- Upper of two plates that clamp a quadcopter's four arms; it is also the deck for the electronics.
- Datum: craft's centre, x toward the tail, y to the right.
- M3 screws pass through at:
  - arms: (±27.6, ±32.9)
  - board stack: (±15.25, ±15.25)
  - posts: (±25.3, ±16) and (87.3, ±12)
  - video transmitter: (41.75, ±15.25) and (72.25, ±15.25)
- The arms lie underneath at 50° to x.
- Each motor lifts with 23 N, 147.5 mm out. This reaches the arm screw as 135 N upward, shared equally with the lower plate.
- The speed controller above the centre and the transmitter above x = 57 need air from below.
- Light weight matters. Carbon-fibre laminate can't be had.
- 3,000 a year.

The plate has to reach four arm screws well outside the electronics, so it is a narrow deck with four ears. I rout it from 2.5 mm phenolic laminate: light, cheap, and free of tooling for an outline like this.

Each ear takes 68 N, 13 mm outside its root. The root is 23.5 mm wide, so the stress is 68 × 13 / (23.5 × 2.5²/6) = 36 MPa, against around 100 MPa for the laminate. The ears widen inward by 26° and run into the waist with 4 mm radii. At least 4 mm of sheet stays outside the arm screws.

Between the ears and the tail the deck is about 35 to 40 mm wide, enough for the transmitter's 30.5 mm screw pattern. All screw holes are 3.2 mm, for clearance.

A 12 mm hole at the centre lets air up to the speed controller, and a slot of 26 × 12 mm does the same under the transmitter.

The part in CadQuery (millimetres):

```python
"""Main plate."""

import math
import cadquery as cq


def sin(degrees):
    return math.sin(math.radians(degrees))


def cos(degrees):
    return math.cos(math.radians(degrees))


def tan(degrees):
    return math.tan(math.radians(degrees))


M3_CLEAR = 3.2
ARM_ANGLE = 50
PLATE_T = 2.5
STACK_PITCH = 30.5  # the standard 30.5 x 30.5 board pattern
MID_POST = (25.3, 16)
REAR_POST = (87.3, 12)
EAR_SCREW_R, EAR_R, EAR_TAPER = 43, 7, 26
WAIST = 19  # half width of the frame between the arms
ARM_INNER = 5.7
TAIL_END = 91.3
VTX_HOLES_X = 57


def on_arm(along, across=0):
    """The place of a point of the rear right arm."""
    return along * cos(ARM_ANGLE) - across * sin(ARM_ANGLE), along * sin(ARM_ANGLE) + across * cos(ARM_ANGLE)


def pair(x, y):
    return [(x, y), (x, -y)]


def four(x, y):
    return pair(x, y) + pair(-x, y)


def both_sides(half):
    return half + [(x, -y, r) for x, y, r in reversed(half) if y]


def outline(corners):
    """A closed outline through corners (x, y, radius)."""
    points = [cq.Vector(x, y) for x, y, _ in corners]
    path = cq.Workplane("XY")
    for i, (_, _, r) in enumerate(corners):
        corner = points[i]
        back = (points[i - 1] - corner).normalized()
        ahead = (points[(i + 1) % len(points)] - corner).normalized()
        half_angle = back.getAngle(ahead) / 2
        reach = r / math.tan(half_angle)
        start, end = corner + back * reach, corner + ahead * reach
        middle = corner + (back + ahead).normalized() * (r / math.sin(half_angle) - r)
        path = path.lineTo(start.x, start.y) if i else path.moveTo(start.x, start.y)
        path = path.threePointArc((middle.x, middle.y), (end.x, end.y))
    return path.close()


STACK_HOLES = four(STACK_PITCH / 2, STACK_PITCH / 2)
EAR_HOLES = four(*on_arm(EAR_SCREW_R))
MID_POSTS = four(*MID_POST)
STANDOFF_PLACES = MID_POSTS + pair(*REAR_POST)
VTX_HOLES = [(VTX_HOLES_X + x, y) for x, y in STACK_HOLES]
WAIST_X = (WAIST * cos(ARM_ANGLE) - ARM_INNER) / sin(ARM_ANGLE)
EAR_TIP = (EAR_SCREW_R + EAR_R / tan(EAR_TAPER / 2), ARM_INNER)  # where an ear's two flanks would meet
EAR_ROOT = (on_arm(*EAR_TIP)[0] - (on_arm(*EAR_TIP)[1] - WAIST - 1) / tan(ARM_ANGLE + EAR_TAPER), WAIST + 1)
REAR_EAR = [(WAIST_X, WAIST, 4), (*on_arm(*EAR_TIP), EAR_R), (*EAR_ROOT, 4)]
FRONT_EAR = [(-x, y, r) for x, y, r in reversed(REAR_EAR)]

front = [(-27, 0, 10), (-30.5, 10, 4)]
rear = [(44, 20, 30), (57, 17.6, 50), (75, 20, 8), (81, 16.3, 6), (TAIL_END, 16.3, 3.5), (TAIL_END, 6, 2), (87, 0, 6)]
plate = (
    outline(both_sides(front + FRONT_EAR + REAR_EAR + rear))
    .extrude(PLATE_T)
    .pushPoints(STANDOFF_PLACES + EAR_HOLES + STACK_HOLES + VTX_HOLES)
    .circle(M3_CLEAR / 2)
    .cutBlind(PLATE_T)
    .pushPoints(pair(78, 12.3))
    .slot2D(6, 3)
    .cutBlind(PLATE_T)
    .pushPoints([(0, 0)])
    .circle(6)
    .cutBlind(PLATE_T)
    .pushPoints([(VTX_HOLES_X, 0)])
    .slot2D(26, 12)  # lets air up to the transmitter
    .cutBlind(PLATE_T)
)

result = plate
```
